- Holds the fixed end of a small energy chain on top of an applicator's valve box.
- Stands on a flat deck. Two M4 screws come up through the deck, 16 mm apart, and project 8 mm.
- The chain's end bracket bolts to the post's rear face with two M3 screws, 8 mm apart and 47.5 mm above the deck. Their midpoint lies 4.25 mm to the right of the midpoint of the M4 screws.
- That rear face is 4.5 mm behind the line of the M4 screws.
- A shut-off valve stands in front, 10 mm ahead of the rear face. An air elbow crosses 68 mm above the deck.
- The chain pulls with up to 10 N in any direction, 70 mm above the deck, at every stroke.
- Visible from outside, in a dusty hall. 400 a year.

Ten newtons at 70 mm is only 0.7 N m, so the room and the threads set the size. A plain block milled from aluminium 6061-T6 does the job, and it is anodised because it stays in view.

It is 9 mm thick, which leaves 1 mm to the shut-off valve. At 31 mm wide, its section modulus is 31 x 9² / 6 = 418 mm³, and the chain's pull bends it with 1.7 MPa. It is 66 mm high, to back the chain's bracket fully and still pass under the elbow.

The M4 holes in the foot are threaded 9.5 mm deep for the 8 mm of screw. The M3 holes are drilled 7.2 mm deep from the rear, so they stay blind and leave 1.8 mm at the front face. The upper corners are rounded to 2 mm.

The part in build123d (millimetres):

```python
"""Chain post.

The unit's datum is the lower left front corner of the valve box; x runs right, y to the rear and z up.
The finished post has its own lower left front corner as origin, so the M4 screws stand at x = 8 and 24, y = 4.5.
"""

import math
from typing import NamedTuple
from build123d import *

X, Y, Z = Vector(1, 0, 0), Vector(0, 1, 0), Vector(0, 0, 1)
PITCH = {2: 0.4, 3: 0.5, 4: 0.7, 5: 0.8, 6: 1, 9.73: 0.907, 16: 1.5}
TAP_DRILL = {2: 1.6, 3: 2.5, 4: 3.3, 5: 4.2, 6: 5, 9.73: 8.8, 16: 14.5}
CLEARANCE = {2: 2.4, 3: 3.4, 4: 4.5, 5: 5.5}
COUNTERBORE = {3: 6, 4: 8, 5: 10}
CONE_HEAD = {3: 6.72, 4: 8.96}


class Block(NamedTuple):
    """The room that a piece or a feature takes, from the unit's datum."""

    x0: float
    x1: float
    y0: float
    y1: float
    z0: float
    z1: float

    @property
    def corner(self):
        return Vector(self.x0, self.y0, self.z0)

    @property
    def size(self):
        return Vector(self.x1, self.y1, self.z1) - self.corner


class Bore(NamedTuple):
    """A hole that starts at a face and runs along way."""

    at: Vector
    way: Vector
    d: float
    depth: float
    through: bool = False
    thread: float = 0
    pitch: float = 0
    thread_depth: float = 0
    counterbore: float = 0
    sink: float = 0
    countersink: float = 0
    reamed: bool = False


def drilled(d, way, spots, depth, through=False, **more):
    return [Bore(Vector(spot), way, d, depth, through, **more) for spot in spots]


def tapped(size, way, spots, thread_depth, depth=0, through=False):
    depth = depth or thread_depth + math.ceil(4 * PITCH[size]) / 2
    return drilled(TAP_DRILL[size], way, spots, depth, through, thread=size, pitch=PITCH[size], thread_depth=thread_depth)


class Fixing(NamedTuple):
    """A set of like screws: where their heads seat and which way they point."""

    standard: str
    size: int
    length: int
    way: Vector
    seats: list

    def on(self, face):
        """Where the screws cross a face, given by its coordinate along their axis."""
        sign = sum(self.way)
        return [Vector(seat) + self.way * (sign * face - self.way.dot(Vector(seat))) for seat in self.seats]

    def past(self, face):
        """How far a face lies beyond the seat."""
        return sum(self.way) * face - self.way.dot(Vector(self.seats[0]))

    def clearance(self, near, far):
        head = {}
        if self.past(near) < -0.01:
            head = dict(counterbore=COUNTERBORE[self.size], sink=-self.past(near))
        elif self.standard == "ISO10642" and self.past(near) < 0.01:
            head = dict(countersink=CONE_HEAD[self.size])
        return drilled(CLEARANCE[self.size], self.way, self.on(near), abs(far - near), True, **head)

    def threads(self, near, far=None):
        if far is not None:
            return tapped(self.size, self.way, self.on(near), abs(far - near), abs(far - near), True)
        return tapped(self.size, self.way, self.on(near), math.ceil(2 * (self.length - self.past(near) + 1.5 * PITCH[self.size])) / 2)


SHEET = 1
SEAM = 0.2
BOX = Block(0, 92, 0, 80, 0, 274)
BOX_ROOF = 11
BASE = Block(7, BOX.x1 + 1.5, 0, 8, 0, 308)
SIDE = Block(84, BOX.x1, BASE.y1, BOX.y1 - SHEET, 0, 372)
DECK = Block(BOX_ROOF + SEAM, SIDE.x0 - SEAM, BASE.y1, 35, BOX.z1 - 8, BOX.z1)
POST = Block(12, 43, 26, DECK.y1, DECK.z1, 340)
END_FLOOR = 8
END_THICK = 3
END_SCREW = 22.5
END_SPAN = 8
CHAIN_AT = Vector(32.25, POST.y1 + END_FLOOR, 344)
POST_FIX = Fixing("ISO4762", 4, 16, Z, [(x, (POST.y0 + POST.y1) / 2, DECK.z0) for x in (20, 36)])
CHAIN_FOOT_FIX = Fixing("ISO10642", 3, 8, -Y, [(CHAIN_AT.X + side * END_SPAN / 2, POST.y1 + END_THICK, CHAIN_AT.Z - END_SCREW) for side in (-1, 1)])
SKETCH_PLANES = {"x": Plane.YZ.offset, "y": lambda y: Plane.XZ.offset(-y), "z": Plane.XY.offset}
UP = (Align.CENTER, Align.CENTER, Align.MIN)


def outline(corners):
    """A face through corners (u, v) or (u, v, radius)."""
    with BuildSketch(mode=Mode.PRIVATE) as sketch:
        with BuildLine():
            Polyline([corner[:2] for corner in corners], close=True)
        make_face()
        for u, v, radius in (corner for corner in corners if len(corner) == 3 and corner[2]):
            fillet(sketch.vertices().sort_by_distance((u, v, 0))[0], radius)
    return sketch.sketch


def prism(axis, start, end, shape, mode=Mode.ADD):
    """Extrudes an outline, or a sketch, in the two other coordinates from start to end along the axis."""
    face = outline(shape) if isinstance(shape, list) else shape
    extrude(SKETCH_PLANES[axis](start) * face, amount=end - start, dir={"x": X, "y": Y, "z": Z}[axis], mode=mode)


def facing(at, way, toward=None):
    """The place whose z points along way, and whose x points toward."""
    return Plane(origin=at, x_dir=toward, z_dir=way).location


def rod(at, way, d, long, mode=Mode.ADD):
    with Locations(facing(at, way)):
        Cylinder(d / 2, long, align=UP, mode=mode)


def drill(bores):
    for bore in bores:
        rod(bore.at, bore.way, bore.d, bore.depth, Mode.SUBTRACT)
        if bore.thread:
            rod(bore.at, bore.way, bore.thread, bore.thread_depth, Mode.SUBTRACT)
        if bore.counterbore:
            rod(bore.at, bore.way, bore.counterbore, bore.sink, Mode.SUBTRACT)
        if bore.countersink:
            with Locations(facing(bore.at, bore.way)):
                Cone(bore.countersink / 2, bore.d / 2, (bore.countersink - bore.d) / 2, align=UP, mode=Mode.SUBTRACT)


def from_corner(part, room):
    """The piece with the corner of its room as origin."""
    with BuildPart() as piece:
        with Locations(-room.corner):
            add(part)
    return piece.part


POST_HOLES = [*POST_FIX.threads(POST.z0), *tapped(3, -Y, CHAIN_FOOT_FIX.on(POST.y1), 6, 7.2)]

with BuildPart() as post:
    prism("y", POST.y0, POST.y1, [(POST.x0, POST.z0), (POST.x1, POST.z0), (POST.x1, POST.z1, 2), (POST.x0, POST.z1, 2)])
    drill(POST_HOLES)

result = from_corner(post.part, POST)
```
